At the tail of a joint motor's shaft sits a small carrier with two jobs: it spins the motor's magnetic encoder ring, and it holds the bearing that steadies a slower cable tube in the middle.

Measure from the shaft's end, positive outward. The shaft is 18.97 mm across with a 16 mm bore, and its last 5 mm are free for this part. Two flats, 18 mm across, run to its end. The tube is 15 mm across and runs in a 15 × 21 × 4 bearing, whose inner ring is 17 mm outside. The encoder ring is 34.5 mm outside, 19.5 mm inside and 1.5 mm thick. Its outer face must lie at +6.2, which is 1.3 mm under the reader board.

A fixed brake surrounds the shaft up to +2.5, with a 25 mm opening. Above it, pillars leave a 37.8 mm circle free. Speed is 3,030 rpm; 3,000 are needed yearly.

Every surface here is round about one axis and the load is tiny, so it is a turned piece in 6061. Turning keeps the ring, bearing and shaft seats true to each other.

The sleeve is 24 mm outside and dips into the brake's opening with 0.5 mm to spare all round. Its 19 mm bore is bonded to the last 5 mm of the shaft. The shaft's flats take about a fifth of that bond, which so small a load can spare.

A lip 0.6 mm thick rests on the shaft's end, which sets the height without a gauge. Its 17.6 mm opening clears the bearing's inner ring. The bearing presses into a 20.99 mm seat against that lip.

Above the brake the hub widens to 36.5 mm, inside the pillars, with 0.6 mm below it. The encoder ring is bonded into a recess 1 mm deep. It overlaps the bearing's outer ring with 0.1 mm between them, so it also keeps the bearing in.

CAD program (build123d, mm):

```python
"""Large code hub. z runs outward; the shaft's end, from which the brief measures, lies at z = 86."""

from dataclasses import dataclass
from build123d import *

GLUE = 0.04  # bond line, on the diameter
BEARING_TIGHT = 0.01  # interference of the ball bearing in its bore, on the diameter
TRACK_UNDER = 0.1  # a seal's track is this much under the bearing that passes over it
EDGE = 0.3
BARREL_WALL = 3.2
GEAR_Z = 4.5
SEAM_SEAL_WALL = 2
MOTOR_FLANGE_T = 4.5
MOTOR_FLOOR = 2.5
CAM_Z, CAM_HUB, CAM_GAP = GEAR_Z + 1, 5, 0.5  # face of the wave generator, its hub, which stands out of the flexspline's mouth, and the gap to the nose seal
PLATE_T, PLATE_FLOOR, SPRING_GAP = 7, 2, 1  # rear plate
BRAKE_T = 13
CODE_D = 34.5
CODE_T = 1.5
READER_GAP = 1.3
CODE_SEAT, CODE_LIP, CODE_BOSS, TUBE_BEARING_W = 5, 0.6, 5.1, 4  # hubs of the code rings, and the bearing of the cable tube
SHORT_PILLAR = 5
LONG_PILLAR = 9
BOARD_T = 1.6
CAP_LIP = 0.9
CAP_REBATE = 1.1


@dataclass(eq=False)
class Size:
    """One size of joint. Heights run along its axis, from the face of the link that carries its output toward its cap."""

    name: str
    d: float  # housing
    length: float  # to the seat of the cap
    branch_z: float
    branch_x: float  # from the axis to the face of the branch
    blend: float
    disc_d: float  # centre of the cap
    cap_pcd: float
    gear: int  # catalogue size of the strain wave gear
    gear_d: float  # its flange
    gear_pcd: float
    output_pcd: float
    output_bolts: int  # M3 screws from the output flange into the bearing
    gear_bolts: tuple  # on the gear's circle, in each quarter, from the branch: M3 screws that hold the drive in its housing
    tie_bolt: float  # the screw that ties gear and motor into one unit
    driver_ways: tuple  # plain holes through which the captive flange screws are driven
    flange_bolts: tuple  # those screws, all round
    gear_screw: int  # length
    output_screw: int  # length
    spline_d: float  # circular spline
    spline_t: float
    race_t: float  # crossed roller bearing
    flex_d: float  # bore of the flexspline
    hat_t: float  # its flange
    ledge_t: float  # the ledge in the housing that the drive is screwed to
    stator_d: float
    rotor_d: float
    stack: float
    end_turns: float
    bearing: tuple  # number, bore, outside, width and shoulder of the motor's ball bearings
    spring: tuple  # waves of their preload washer, and its force in N as fitted
    tube_bearing: tuple  # number, bore and outside of the cable tube's ball bearing
    nose_seal: tuple  # bore, outside, width
    motor_seal: tuple
    brake_d: float
    brake_pcd: float
    link_wall: float  # of the link tube
    spigot_d: float
    link_screw: int  # thread of the slanted screws
    link_spot_d: float
    link_screws_at: tuple  # where they cross the seam: to each side, toward the cap and toward the gear
    rated: float  # N m at the joint: the mean torque that the gear bears; the motor gives 7 to 10 % more through it, at 73 % efficiency
    peak: float

    def __post_init__(self):
        self.tube_d = self.d - 0.4  # branches and link tubes are as thick as the barrels; 0.2 a side is left for the blend to run out
        self.room_d = self.d - 2 * BARREL_WALL
        self.motor_d = self.stator_d + 6.5
        self.plate_d = self.stator_d + 1
        self.ledge_d = self.motor_d + 0.5
        self.pilot_d = self.spline_d
        self.seam_seal_d = self.gear_d + 2 * SEAM_SEAL_WALL
        self.race_d = self.output_pcd + 9
        self.brim_d = self.race_d - 2
        self.link_pin_r = self.d / 2 - 7.5
        self.flange_cord_d = self.gear_pcd - 9
        self.link_cord_d = self.d - 9
        self.lip_d = self.d - 2 * CAP_LIP
        self.rebate_d = self.disc_d + 2 * CAP_REBATE
        _, self.journal_d, self.bearing_d, self.bearing_w, self.collar_d = self.bearing
        _, self.cable_tube_d, self.tube_bearing_d = self.tube_bearing
        self.spring_d = self.bearing_d - 0.4
        self.nose_d = self.nose_seal[0]
        self.cam_hub_d = self.nose_d + 8
        self.track_d = self.journal_d - TRACK_UNDER
        self.brake_pilot_d = self.bearing_d - 4
        self.shaft_bore = self.cable_tube_d + 1
        self.cable_bore = self.cable_tube_d - 2
        self.code_hub_d = self.tube_bearing_d + 3
        # the stack, from the output to the cap
        self.nose_seal_top = CAM_Z - CAM_HUB - CAM_GAP
        self.nose_seal_z = self.nose_seal_top - self.nose_seal[2]
        self.set_screw_z = CAM_Z - CAM_HUB / 2
        self.race_z = GEAR_Z + self.spline_t
        self.cam_shoulder_z = self.race_z - 1
        self.hat_z = self.race_z + self.race_t
        self.motor_z = self.hat_z + self.hat_t
        self.ledge_z = self.motor_z + MOTOR_FLANGE_T
        self.ledge_top = self.ledge_z + self.ledge_t
        self.outer_race_z = self.ledge_z - 0.5 - self.gear_screw
        self.floor_z = self.motor_z + MOTOR_FLOOR
        self.front_bearing_z = self.floor_z - 1 - self.bearing_w
        self.motor_seal_z = self.front_bearing_z - 1 - self.motor_seal[2]
        self.stack_z = self.floor_z + 1 + self.end_turns
        self.stack_top = self.stack_z + self.stack
        self.plate_z = self.stack_top + self.end_turns + 1
        self.brake_z = self.plate_z + PLATE_T
        self.spring_z = self.brake_z - PLATE_FLOOR - SPRING_GAP
        self.rear_bearing_z = self.spring_z - self.bearing_w
        self.hub_z = self.spring_z + SPRING_GAP
        self.brake_top = self.brake_z + BRAKE_T
        self.encoder_z = self.brake_top + SHORT_PILLAR
        self.motor_code_z = self.encoder_z - READER_GAP - CODE_T
        self.tube_bearing_z = self.motor_code_z - 0.1 - TUBE_BEARING_W
        self.shaft_end = self.tube_bearing_z - CODE_LIP
        self.output_code_z = self.encoder_z + BOARD_T + READER_GAP
        self.tube_top = self.output_code_z + CODE_BOSS
        self.board_z = self.encoder_z + BOARD_T + LONG_PILLAR


LARGE = Size(
    "Large", d=89, length=110, branch_z=59, branch_x=55, blend=8, disc_d=71, cap_pcd=81,
    gear=20, gear_d=82, gear_pcd=76, output_pcd=58, output_bolts=16, gear_bolts=(0, 30, 60), tie_bolt=10, driver_ways=(20, 50, 80),
    flange_bolts=tuple(range(20, 360, 30)), gear_screw=20, output_screw=20,
    spline_d=66, spline_t=9, race_t=15.5, flex_d=50, hat_t=3, ledge_t=6,
    stator_d=62, rotor_d=37, stack=24, end_turns=4, bearing=(6804, 20, 32, 7, 23.5), spring=(4, 42), tube_bearing=(6702, 15, 21),
    nose_seal=(19, 27, 4), motor_seal=(20, 26, 4),
    brake_d=60, brake_pcd=53, link_wall=6, spigot_d=28, link_screw=5, link_spot_d=9.5, link_screws_at=(20, 20, -22), rated=64, peak=107)


def turn(*corners, mode=Mode.ADD):
    """Revolves a half section about z. Corners are (diameter, z); a third number is a chamfer or, if negative, a radius."""
    with BuildSketch(Plane.XZ) as half:
        Polygon(*[(d / 2, z) for d, z, *_ in corners], align=None)
        for d, z, size in (c for c in corners if len(c) == 3):
            corner = half.vertices().sort_by_distance((d / 2, z, 0))[0]
            chamfer(corner, size) if size > 0 else fillet(corner, -size)
    revolve(half.sketch, Axis.Z, mode=mode)


j = LARGE

foot, under, top, lip_d = j.shaft_end - CODE_SEAT, j.brake_top + 0.6, j.motor_code_z + 1, j.tube_bearing_d - 3.4
seat_d, ring_d, rim_d = j.tube_bearing_d - BEARING_TIGHT, CODE_D + GLUE, CODE_D + 2
with BuildPart() as part:
    turn((j.nose_d, foot, EDGE), (j.code_hub_d, foot, EDGE), (j.code_hub_d, under), (rim_d, under, EDGE), (rim_d, top), (ring_d, top, EDGE),
         (ring_d, j.motor_code_z), (seat_d, j.motor_code_z, EDGE), (seat_d, j.tube_bearing_z), (lip_d, j.tube_bearing_z),
         (lip_d, j.shaft_end), (j.nose_d, j.shaft_end))

result = part.part
```
